At a drone's nose, the two front ends of the propeller guard must be held to the sides of a printed nose frame. One bracket does this on each side, so 80 are needed a year.

Datum: the middle of the bracket's seat on the nose frame's side face; x points outward from that face, y forward.

- Nose frame: 5 mm thick at the seat, with a countersunk hole for an M3 × 10 screw from inside, on the x axis.
- Guard strip: 2 mm thick and 20 mm high, starting at x = 2. Its inner face lies at y = 5, with a hole for an M3 × 8 screw from the front at x = 15.
- Load: a 100 N push rearward on the strip at its screw.
- The same piece should fit left and right.
- Dry indoor air.

Two screws at right angles need only a small solid block. It is sawn from 10 mm square 6061-T6 bar, 20 mm long, then drilled and tapped in a jig.

The guard's inner face is 5 mm from the seat's axis, so a 10 mm bar touches it with the frame's screw in its centre. The push acts 15 mm out and tries to tip the block about the seat's edge, 5 mm from the screw: 100 × 15 / 5 = 300 N of tension, which an M3 screw carries easily.

The end hole is 7 mm deep and takes the 5 mm of screw that passes the frame. The cross hole goes right through, and the guard's screw reaches 6 mm into it. Its near edge is at 13.5 mm, well clear of the end hole. The block is symmetrical about its middle height, so turning it over makes the other side's bracket.

The model, in build123d:

```python
"""Guard bracket. Its origin is the brief's datum, but y points rearward here, so the guard lies against the face at y = -5."""

from build123d import *

FRONT_TIE_X = 109
BRACKET_L, BRACKET_W = 20, 10
YOKE_T = 5
YOKE_HALF = 89
LEFT = (-1, 0, 0)
FORE = (0, -1, 0)


def facing(x, y, z, way):
    """The place of a screw, nut or post whose +z points that way."""
    return Plane((x, y, z), z_dir=way).location


BRACKET_SCREW, BRACKET_DEEP = FRONT_TIE_X - YOKE_HALF - YOKE_T, 7

with BuildPart() as bracket:
    Box(BRACKET_L, BRACKET_W, BRACKET_W, align=(Align.MIN, Align.CENTER, Align.CENTER))
    with Locations(facing(0, 0, 0, LEFT)):
        Hole(1.5, BRACKET_DEEP)
    with Locations(facing(BRACKET_SCREW, -BRACKET_W / 2, 0, FORE)):
        Hole(1.5)

result = bracket.part
```
